- Lines up a yoke with the steel saddle it is bolted to, while a heavy cockpit rests on a trestle, and afterwards takes the sideways load so that the bolts need not.
- Saddle: 10 thick, with a reamed hole of 10.
- Yoke flange: 10 thick, lying on the saddle, with a plain hole of 9 in line with the other.
- Two are used per yoke, on opposite sides of a 101.5 circle.
- It goes in from the saddle's free side, by hammer, when the holes may still be a millimetre or so out of line. It must not drop through or work loose, nor stand out beyond the flange.
- Sideways load per yoke: never more than 5.4 kN, reversing.
- 1,200 a year.

The two holes differ, so the pin is stepped. In the saddle its shank is 10.04, a press fit that keeps it in place. In the yoke it is 8.92, which slides into the 9 mm hole with 0.08 of play, so the yoke can still be taken off.

The last 4 mm taper to 5.9 at the tip. That finds a hole 1.5 mm out of line, and each blow draws the yoke across. Then 6 mm of full diameter remain in the flange, and the tip ends flush with its far side. A head of 14 x 3 stops the pin on the saddle.

If the whole 5.4 kN came sideways, each of two pins would shear at 2,700 / 62.5 mm² = 43 MPa, easy for C45.

All of it is round, so it is turned and parted from bar, the head faced in a second set-up, and blackened.

The model, in FreeCAD:

```python
"""Saddle pilot. Two are driven through the saddle into the spare holes of each upper yoke: their tapers draw it into line, and they take its shear."""

import FreeCAD as App
import Part
from FreeCAD import Vector

YOKE_FLANGE = 10
DOWEL_D, DOWEL_TIGHT, DOWEL_PLAY, DOWEL_TAPER, DOWEL_HEAD = 10, 0.04, 0.08, 4, (14, 3)  # the saddle's pilots
SADDLE_T = 10
CLEAR = {3: 3.4, 4: 4.5, 5: 5.5, 6: 6.6, 8: 9, 10: 10.5}


def half_section(*points):
    """Half the section of a turned piece, through (radius, z) or (radius, z, chamfer)."""
    ring = []
    for before, p, after in zip(points[-1:] + points, points, points[1:] + points[:1]):
        here = Vector(p[0], 0, p[1])
        ring += [here + (Vector(q[0], 0, q[1]) - here).normalize() * p[2] for q in (before, after)] if len(p) > 2 else [here]
    return Part.Face(Part.makePolygon(ring + ring[:1]))


nose, shank, head, top = (CLEAR[8] - DOWEL_PLAY) / 2, (DOWEL_D + DOWEL_TIGHT) / 2, DOWEL_HEAD[0] / 2, -SADDLE_T - DOWEL_HEAD[1]
dowel = half_section((0, top), (head, top, 0.8), (head, -SADDLE_T), (shank, -SADDLE_T), (shank, -2), (nose, -0.5),
                     (nose, YOKE_FLANGE - DOWEL_TAPER), (nose - 1.5, YOKE_FLANGE), (0, YOKE_FLANGE)
                     ).revolve(Vector(0, 0, 0), Vector(0, 0, 1), 360)

result = dowel
Part.show(result)
```
